If two gears of a gearbox engaged at once, it would lock, so this piece must let only one of two shift forks leave neutral. It swings on a fixed 15.96 mm rail, 169 mm long, between two circlips that keep it from sliding along, their inner faces 56 mm either side of the rail's middle; measured from that rail's axis and middle, the forks' noses, of 8 mm radius and 6.35 mm thick, face each other 34 mm away with 21.35 mm between their tips, one standing in neutral 21.5 mm to the left and the other 21.5 mm to the right. Each fork slides 15 mm either way along the rail with up to 170 N, in splash oil, and 200 pieces are needed a year.

A strip between the noses can do the locking by its width alone. It is 24.2 mm wide, too wide for the 21.35 mm gap. A notch 3.5 mm deep on each edge, where that side's fork stands in neutral, leaves 20.7 mm, which fits. So one nose must always be in its notch. The notches' flanks slope at 45 degrees: a fork that leaves neutral pushes the strip over onto the other nose and locks it.

The noses travel to 36.5 mm from the middle, plus half their thickness. The strip therefore stays straight to 42 mm before it bends.

Its ends turn up into two ears with 16.25 mm holes, 111.5 mm apart over the outside, which keep it square on the rail. Laser-cut S355 strip, 4.76 mm thick and bent at a 9 mm inside radius, makes strip and bearings in one piece.

The model, in build123d:

```python
"""Interlock. Swings between the forks: one that leaves neutral pushes it onto the other and locks that. Origin on its rail"""

from math import dist, radians, sin, tan
from build123d import *

FORK_AT = 21.5
INTERLOCK_ARM = 34
INTERLOCK_WIDE = 24.2
INTERLOCK_THICK = 4.76
INTERLOCK_FLAT = 42
INTERLOCK_R = 9
NOTCH = 3.5
INTERLOCK_END = INTERLOCK_FLAT + INTERLOCK_R + INTERLOCK_THICK
BLADE = 6.35


def path(points):
    """The lines and arcs round a closed outline, as (start, middle of the arc or None, end)."""
    points = [p for p, q in zip(points, points[1:] + points[:1]) if dist(p[:2], q[:2]) > 1e-6]
    corners = []
    for a, b, c in zip(points[-1:] + points[:-1], points, points[1:] + points[:1]):
        here, size = Vector(b[:2]), b[2] if len(b) > 2 else 0
        back, on = (Vector(a[:2]) - here).normalized(), (Vector(c[:2]) - here).normalized()
        half = radians(back.get_angle(on)) / 2
        leg = size / tan(half) if size > 0 else -size
        middle = here + (back + on).normalized() * (size / sin(half) - size) if size > 0 else None
        corners.append((here + back * leg, middle, here + on * leg))
    steps = [step for corner, after in zip(corners, corners[1:] + corners[:1]) for step in (corner, (corner[2], None, after[0]))]
    return [step for step in steps if (step[2] - step[0]).length > 1e-6]


def outline(points, plane=Plane.XY):
    with BuildSketch(plane) as sketch:
        with BuildLine():
            for start, middle, end in path(points):
                Line(start, end) if middle is None else ThreePointArc(start, middle, end)
        make_face()
    face = sketch.sketch.face()
    return face if face.normal_at().dot(plane.z_dir) > 0 else -face


def drill(plane, points, diameter, depth, mode=Mode.SUBTRACT):
    """Holes down from a plane."""
    with Locations(plane):
        with Locations(*points):
            Cylinder(diameter / 2, depth, align=(Align.CENTER, Align.CENTER, Align.MAX), mode=mode)


def level(z, up=1):
    return Plane((0, 0, z), x_dir=(1, 0, 0), z_dir=(0, 0, up))


def interlock_notches():
    """One on each edge, where that side's fork stands in neutral; (z, y) of the piece."""
    floor, edge = BLADE / 2 + 0.3, INTERLOCK_WIDE / 2
    return [[(way * FORK_AT + z, way * y) for z, y in ((-floor - NOTCH - 1, edge + 1), (-floor, edge - NOTCH), (floor, edge - NOTCH),
        (floor + NOTCH + 1, edge + 1))] for way in (1, -1)]


INTERLOCK_EAR = [(-14.5, -14.5, 14), (14.5, -14.5, 3), (18, -INTERLOCK_WIDE / 2), (18, INTERLOCK_WIDE / 2), (14.5, 14.5, 3), (-14.5, 14.5, 14)]
INTERLOCK_HOLE = 16.25

outer, end, wall = INTERLOCK_ARM + INTERLOCK_THICK / 2, INTERLOCK_END, INTERLOCK_THICK
bent = [(18, -end), (outer, -end, INTERLOCK_R + wall), (outer, end, INTERLOCK_R + wall), (18, end), (18, end - wall),
    (outer - wall, end - wall, INTERLOCK_R), (outer - wall, wall - end, INTERLOCK_R), (18, wall - end)]
with BuildPart() as interlock:
    extrude(outline(bent, Plane.XZ), INTERLOCK_WIDE / 2, both=True)
    for z in (-end, end - wall):
        extrude(outline(INTERLOCK_EAR, level(z)), wall)
    drill(level(end), [(0, 0)], INTERLOCK_HOLE, 2 * end)
    for notch in interlock_notches():
        extrude(outline([(y, z) for z, y in notch], Plane.YZ), outer, mode=Mode.SUBTRACT)

result = interlock.part
```
